The job is a lever that holds a breaker's toggle down while latched and throws it up on a trip. Datum is its own 4 mm pivot pin, in the latched position, x toward ON, z up.

The toggle hangs on a 4 mm pin at (-13.2, 12.6), between two links 2.2 mm apart. A hardened latch hooks 1.1 mm over the lever's end at (-36, -7.6) and holds about 50 N upward. Once freed, the lever turns up 23.5° and must stop on a 6 mm pin at (2.9, 11.4).

For reset, a 3 mm pin on the handle sweeps an arc from (-21.5, 16.0) to (-30.4, 11.1). It must press the lever down 25°, 1.5° past latched, pushing the latch aside on the way. A hard shove gives about 6 N·m here. Greased, 10,000 operations, 100,000 a year.

Everything acts in one plane between links 2.2 mm apart, so the lever is a flat 2 mm blank with 0.1 mm of play each side. The latch and the reset pin both slide on its edge under load. I blank it from 16MnCr5 and case harden it.

Both holes are 4.1 mm. The arm to the toggle pin is about 10 mm wide across the hole and widens into the body, leaving about 2 mm round each hole at the thinnest, and its front edge is placed to meet the stop pin after 23.5°.

The nose has a flat step 1.4 mm deep for the latch's 1.1 mm hook. Below it the edge slopes back, which wedges the latch aside on reset. The upper edge is a ramp, shaped so that the lever turns in proportion to the handle.

The blank is weakest at the root of the horn that carries the ramp, about 3.4 mm wide. A hard shove puts some 260 N on the ramp, at worst 4.2 mm off that section: 1.1 N·m, or about 280 MPa. Just before the ramp the blank is about 8 mm deep and the force 12 mm off: 3.1 N·m, or about 150 MPa. The hardened steel's core yields at about 600 MPa, so both hold.

The part in build123d (millimetres):

```python
"""Cradle."""

from math import atan2, cos, degrees, dist, radians, sin, tan
from build123d import *

PIVOT = (0, 28.5)
TRIPPED = 6
RESET = -15
CRADLE, HANGER, STOP, NOSE, THROW, OVERRUN = (12.7, 39.1), (-0.5, 51.7), (15.6, 50.5), (-23.3, 31.5), 23.5, 1.5
STEP = 1.4
RESET_PIN = (-11.5, 25.5)
LEVER_T = 2
PIN_D = 4
TAIL_D = 3
STOP_D = 6
PLAY = 0.1


def turn(p, angle, about=(0, 0)):
    x, z, a = p[0] - about[0], p[1] - about[1], radians(angle)
    return about[0] + x * cos(a) + z * sin(a), about[1] - x * sin(a) + z * cos(a)


def plus(p, q, k=1):
    return p[0] + k * q[0], p[1] + k * q[1]


def lean(p, q):
    return degrees(atan2(q[0] - p[0], q[1] - p[1]))


_arm = lean(CRADLE, HANGER)
_half = turn(plus(STOP, CRADLE, -1), -THROW - _arm)[0] - STOP_D / 2
_top = dist(CRADLE, HANGER) + _half
_low, _mid, _high = (turn(plus(plus(PIVOT, turn(RESET_PIN, TRIPPED + f * (RESET - TRIPPED))), CRADLE, -1), f * (THROW + OVERRUN) - THROW) for f in (0, 0.5, 1))
_nose, _heel, _ramp = plus(NOSE, CRADLE, -1), (2.1, -5.9), -(TAIL_D + PLAY) / 2
CRADLE_OUTLINE = [(_half / tan(radians(45 + _arm / 2)), -_half, 4), (-26, -_half, 2), (-30, -13.5, 1.5), (*plus(_nose, _heel), 1),
                  _nose, (_nose[0] + STEP, _nose[1]), (_nose[0] + STEP, _nose[1] + 1), (-32, 5.5, 2),  # the step is 0.3 deeper than the hook's hold, so the latch can swing in a little further and be locked
                  (*plus(_high, turn((_ramp - 2.8, 1.8), lean(_mid, _high))), 1), (*plus(_high, turn((_ramp, 1.8), lean(_mid, _high))), 1),
                  plus(_mid, turn((_ramp, 0), lean(_low, _high))), (*plus(_low, turn((_ramp, -2), lean(_low, _mid))), 1.5),  # reset ramp
                  (-17, 6.5, 2), (*turn((-_half, _top), _arm), 4), (*turn((_half, _top), _arm), 4)]
CRADLE_HOLES = [(0, 0, PIN_D + PLAY), (*plus(HANGER, CRADLE, -1), PIN_D + PLAY)]
CUT = Mode.SUBTRACT


def sketch(corners, holes=()):
    area = sum(a[0] * b[1] - a[1] * b[0] for a, b in zip(corners, [*corners[1:], corners[0]]))
    with BuildSketch() as s:
        Polygon(*[c[:2] for c in corners[::1 if area > 0 else -1]], align=None)
        for x, y, *r in corners:
            if any(r):
                fillet(s.vertices().sort_by_distance((x, y, 0))[0], r[0])
        for x, y, d in holes:
            with Locations((x, y)):
                Circle(d / 2, mode=CUT)
    return s.sketch


def across(corners, width, holes=(), y=0, mode=Mode.ADD):
    """A side view (x, z), extruded both ways from y."""
    return extrude(Plane.XZ.offset(-y) * sketch(corners, holes), width / 2, both=True, mode=mode)


corners = CRADLE_OUTLINE
t = LEVER_T
holes = CRADLE_HOLES

with BuildPart() as p:
    across(corners, t, holes)

result = p.part
```
